We need 800 pistons a year for a pneumatic gripper with a 35 mm bore, worked from both sides at up to 8 bar. Heights are from the hub face, which stops on an 18 mm collar after 10 mm of travel. An 11.95 mm rod enters to 8.5 mm and is held by a countersunk M6 screw from the far side. A closing spring, 28.6 mm across and of 3 mm wire, surrounds the hub and must seat at 12 mm; it pushes with 191 to 314 N and swells by 0.35 mm. At the other end the piston stops at 14.5 mm on a cover with a 31.8 mm recess, whose rim begins at 10.5 mm. The piston also carries a ring magnet 34.5 × 31.5 × 3 mm for position switches and seals the bore and the rod joint. The rod's own guides take all side force.

Low moving mass softens the knock at each end, and a magnetic piston would disturb its own magnet, so this one is turned from 7075-T6.

A cup 29.4 mm across takes the spring around an 18 mm hub and ends 12 mm from the hub's face. The crown over it is 2.2 mm thick. The skirt is 34.6 mm across, which leaves 0.2 mm to the bore when centred, since the rod does the guiding. The rod has 0.05 mm of play in a guide that holds it over 10.7 mm, and with the jaws closed the skirt would touch first 18.5 mm beyond that guide: the lean there is 0.025 + 18.5 × 0.05 / 10.7 = 0.11 mm, and the piston's fit on the rod adds 0.025 mm. Together they take 0.14 mm, so the skirt stays 0.06 mm clear of the bore. A skirt of 34.8 mm would be short of room by 0.04 mm and could rub.

The bore seal is a 1.78 mm quad ring in a groove 31.9 mm across, squeezed by 13 percent. A 1 mm O-ring in the hub shuts the way along the screw. The magnet is glued on a 31.4 mm spigot at the skirt's open end.

Above the skirt a 31.2 mm dome enters the cover's recess. Only a 17 mm face, raised by 0.3 mm, touches the cover, so air reaches the rest of the crown at once when the jaws are to open.

CAD program (FreeCAD, mm):

```python
"""Piston."""

import FreeCAD as App
import Part
from FreeCAD import Vector

EDGE = 0.3  # broken edges and lead-ins
PISTON_STROKE = 10
HEIGHT = 58
BORE_D = 35
FLOOR_Z = 30
ROD_BORE_D, COLLAR_D = 12, 18
COVER_SINK = 0.2
COVER_WEB = 3.3
COVER_Z = HEIGHT - COVER_SINK
PISTON_Z = FLOOR_Z + PISTON_STROKE
PISTON_H = COVER_Z - COVER_WEB - PISTON_Z
PISTON_D, SKIRT_START, SKIRT_END = BORE_D - 0.4, 1, 9.5  # the rod's lean and the piston's fit take 0.14 of the 0.2 a side
DOME_D, STOP_D, STOP_H = 31.2, 17, 0.3
HUB_D, CUP_D, CUP_DEPTH, PILOT_DEPTH = COLLAR_D, 29.4, 12, 8.5  # the spring swells by 0.35 in the cup
HUB_GLAND_D, HUB_GLAND_W, HUB_GLAND_AT = 13.5, 1.4, 0.8
PISTON_GLAND_D, PISTON_GLAND_W, PISTON_GLAND_AT = 31.9, 2.3, 5.7  # 13% squeeze
MAGNET_ID = 31.5
MAGNET_H = 3
GLUE_GAP = 0.05
PISTON_SCREW_SINK = 0.2
PISTON_HOLE_D = 6.6
SUNK_HEAD = {2.5: (5.6, 1.55, 1.5), 6: (13.44, 3.72, 4)}  # ISO 10642


def half_section(*corners):
    """Half the section of a round shape about Z, from its (radius, z) corners."""
    points = [Vector(r, 0, z) for r, z in corners]
    return Part.Face(Part.makePolygon(points + points[:1]))


outer, gland, dome, pilot = PISTON_D / 2, PISTON_GLAND_D / 2, DOME_D / 2, ROD_BORE_D / 2
spigot, ledge = MAGNET_ID / 2 - GLUE_GAP, SKIRT_START + MAGNET_H
crown = PISTON_H - STOP_H
sink = SUNK_HEAD[6][0] / 2 + PISTON_SCREW_SINK
piston = half_section(
    (0, PILOT_DEPTH), (pilot, PILOT_DEPTH), (pilot, EDGE), (pilot + EDGE, 0), (HUB_D / 2, 0),
    (HUB_D / 2, CUP_DEPTH), (CUP_D / 2, CUP_DEPTH), (CUP_D / 2, SKIRT_START + EDGE), (CUP_D / 2 + EDGE, SKIRT_START),
    (spigot - EDGE, SKIRT_START), (spigot, SKIRT_START + EDGE), (spigot, ledge), (outer - EDGE, ledge), (outer, ledge + EDGE),
    (outer, PISTON_GLAND_AT), (gland, PISTON_GLAND_AT), (gland, PISTON_GLAND_AT + PISTON_GLAND_W),
    (outer, PISTON_GLAND_AT + PISTON_GLAND_W), (outer, SKIRT_END - EDGE), (outer - EDGE, SKIRT_END),
    (dome, SKIRT_END), (dome, crown - EDGE), (dome - EDGE, crown), (STOP_D / 2 + STOP_H, crown), (STOP_D / 2, PISTON_H), (0, PISTON_H),
).revolve(Vector(0, 0, 0), Vector(0, 0, 1), 360)
piston = piston.cut(Part.makeCylinder(HUB_GLAND_D / 2, HUB_GLAND_W, Vector(0, 0, HUB_GLAND_AT)))
piston = piston.cut(Part.makeCylinder(PISTON_HOLE_D / 2, PISTON_H))
sink_depth = sink - PISTON_HOLE_D / 2  # 90 degree countersink
piston = piston.cut(Part.makeCone(PISTON_HOLE_D / 2, sink, sink_depth, Vector(0, 0, PISTON_H - sink_depth)))

result = piston
Part.show(result)
```
